Bottom plate of an eight-finger film gripper; 50 a year. Datum: its top face, on the tool axis.
- It clamps the roots of eight polyester films, 0.075 mm thick with copper inside, against a foam pad above: silicone sponge from radius 19 to 30, squeezed from 2 mm to 1.4 mm. The films lie flat from radius 19 to 28, centred at 22.5° + 45° steps.
- The films then turn down over its edge, 49° when open and further when shut, on every pick.
- Pegs of 2.4 mm reach 2 mm below the datum, two for each film, at radius 22 and 2.6 mm either side of its centre line.
- The case above has M3 threads at radius 15.5, at 0°, 90°, 180° and 270°.
- The housing around it is octagonal, 70.5 mm across flats inside, and the films must pass between.
- Sixteen spring contacts press down through the pad with 0.6 N each. The fruit pulls 2.7 N in all.
- Fitters remove it with hand tools to change films.

The edge matters most: every film bends over it on every pick, and a rough one would wear through the insulation. So the plate is milled from ABS sheet instead of printed, which would leave steps there.

It is an octagon 64 mm across flats, giving each film a straight edge to bend over. The top edge has a 4 mm radius, starting at radius 28 where the films' flat part ends. At that radius the film's surface strains by 0.0375 / 4 = 0.9%, which polyester takes elastically. The copper inside is 0.015 mm thick and far stiffer, so it bends about its own middle and strains by 0.0075 / 4 = 0.2%. Soft foil yields below that, so the copper sets how many picks a film lasts, and a bending test has yet to show the number.

The plate is 6 mm thick. Four M3 screws sit in 3 mm counterbores, so their heads end flush below, and removing them frees the roots of all eight films. The squeezed pad loads them most: at about 0.1 N/mm² for a fairly firm sponge, its 1500 mm² press with 150 N. With the contacts' 9.6 N and the fruit's 2.7 N that makes 162 N, or 41 N a screw, still a light load for M3.

Sixteen blind holes, 3 mm wide and 3 mm deep, clear the pegs all round, so the pegs locate the films and never hold the plate off. There is also a 20 mm well, 4 mm deep, in the middle of the top, and a 0.6 mm chamfer below.

CAD program (CadQuery, mm):

```python
"""Floor, the right way up. z = 0 is its underside; the brief's datum, the top face, is at z = 6."""

import math
import cadquery as cq


def way(angle):
    return cq.Vector(math.cos(math.radians(angle)), math.sin(math.radians(angle)))


FINGERS = 8
SECTOR = 360 / FINGERS
FACETS = [SECTOR / 2 + SECTOR * k for k in range(FINGERS)]
M3_CLEAR = 3.4
M3_COUNTERBORE = 6.2
FLOOR_R, FLOOR_T, FLOOR_WELL, FLOOR_EDGE, EXIT_R, FLOOR_SCREW_R = 32, 6, 4, 0.6, 4, 15.5
PEGS = [(22, -2.6), (22, 2.6)]
PEG_HOLE = 3
PEG_HOLE_L = 3
MOTOR_W = 20
PEG_SPOTS = [way(angle) * x + way(angle + 90) * y for angle in FACETS for x, y in PEGS]

result = (
    cq.Workplane("XY")
    .polygon(FINGERS, 2 * FLOOR_R / math.cos(math.radians(SECTOR / 2)))
    .extrude(FLOOR_T)
    .faces(">Z").edges().fillet(EXIT_R)
    .faces("<Z").edges().chamfer(FLOOR_EDGE)
    .faces(">Z").workplane(origin=(0, 0, FLOOR_T))
    .hole(MOTOR_W, FLOOR_WELL)
    .faces("<Z").workplane(origin=(0, 0, 0))
    .polarArray(FLOOR_SCREW_R, 0, 360, 4)
    .cboreHole(M3_CLEAR, M3_COUNTERBORE, FLOOR_T / 2)
    .faces(">Z").workplane(origin=(0, 0, FLOOR_T))
    .pushPoints(PEG_SPOTS)
    .hole(PEG_HOLE, PEG_HOLE_L)
)
```
